A laser scanner stands over a computer on a small indoor robot, and one of its posts comes down exactly on the edge of the computer's board. The foot must carry that post, which has a 6 mm long M3 stud, 15 mm above a 5 mm deck. Measured from the post's axis and the deck's top, the board lies inward with its top at 7.5 mm, a screw head 3.5 mm inward reaches up to 9 mm, and a socket on the board may stand 4 mm to one side, or the base of a pin header 3.1 mm to one side, from 1 mm inward on and up to 9.9 mm; outward, the deck has a 3.3 mm hole at 4.4 mm, and a 2.6 mm hole and a slot at 1.6 and 7.6 mm, 3.3 mm to either side. A hand on the scanner can press 45 N down the post, or push the scanner's base sideways with 20 N, 40 mm above the foot and shared by four posts. Twenty feet are made a year.

The post cannot reach the deck, so the foot steps round the board. Its sole, 10 × 9.5 × 2 mm, lies wholly outside the edge. A neck rises 1.5 mm clear of the board, and a 4.5 mm pad reaches back under the post. The pad's underside is at 10.5 mm, 1.5 mm above the screw head, and its 7 mm width leaves 0.5 mm to the socket. The pad's rim overlaps the pin header's base by 0.3 mm, and lies 0.6 mm above it. A 5 mm pad would lie only 0.1 mm above it, and powder printing can be out by 0.2 mm or more. The 4 mm insert still fits in 4.5 mm.

At the top of the neck, 45 N acts about 4 mm off the centre of a 7 × 5 mm section: about 7.5 MPa with the direct load. The sideways push, 5 N a post and 44.5 mm above that section, gives at most about 8 MPa. Beside the insert's hole the pad keeps a section of 3 × 4.5 mm, where the same push gives at most about 21 MPa. PA12 breaks at over 40 MPa and bears all three, and powder printing makes the neck about as strong upright as across, with no support under the pad.

The stud screws into a heat-set insert. One tapping screw from below holds the foot, and two pegs in the deck stop it from turning.

CAD program (CadQuery, mm):

```python
"""Front foot. The origin lies under the post; y points outward, and the pad reaches in over the computer."""

import cadquery as cq

INSERT_HOLE = 4
INSERT_L = 4
INSERT_CLEAR = 3.2
BIG_TAPPER_PILOT = 2.2
BIG_TAPPER_L = 13
LEAD_IN = 0.4
PEG_D = 2.2
PEG_L = 2
DECK_T = 5
FOOT_H, FOOT_W, FOOT_SOLE, FOOT_PAD_T = 15, 7, (10, 9.5, 2), 4.5  # the pad clears the pin header's base by 0.6
FOOT_SCREW_Y, FOOT_PEGS = 4.4, [(-3.3, 1.6), (3.3, 7.6)]
PILOT_DEPTH = BIG_TAPPER_L - DECK_T + 0.6


def rod(d, z0, z1, *at):
    """Upright cylinders from z0 to z1."""
    return cq.Workplane("XY", origin=(0, 0, z0)).pushPoints(at or [(0, 0)]).circle(d / 2).extrude(z1 - z0)


def pegs(*at):
    """Pegs under the part, with a lead-in at their ends."""
    return rod(PEG_D, -PEG_L, 0, *at).faces("<Z").edges().chamfer(LEAD_IN)


sole_x, sole_y, sole_t = FOOT_SOLE
inside, heel, shoulder, pad = 1.5, 8.2, 5.5, FOOT_H - FOOT_PAD_T
sole = (
    cq.Workplane("XY")
    .box(sole_x, sole_y, sole_t, centered=(True, False, False))
    .edges("|Z")
    .fillet(1)
    .faces(">Z")
    .edges()
    .chamfer(0.7)
)
neck = (
    cq.Workplane("YZ")
    .polyline([(inside, sole_t), (heel, sole_t), (shoulder, FOOT_H), (0, FOOT_H), (0, pad), (inside, pad)])
    .close()
    .extrude(FOOT_W / 2, both=True)
    .edges("|X")
    .edges(">Z")
    .edges(">Y")
    .fillet(3.5)
)
foot = (
    sole.union(neck)
    .union(rod(FOOT_W, pad, FOOT_H))
    .union(pegs(*FOOT_PEGS))
    .faces(">Z")
    .workplane(origin=(0, 0, FOOT_H))
    .cboreHole(INSERT_CLEAR, INSERT_HOLE, INSERT_L, FOOT_PAD_T)
    .cut(rod(BIG_TAPPER_PILOT, 0, PILOT_DEPTH, (0, FOOT_SCREW_Y)))
)

result = foot
```
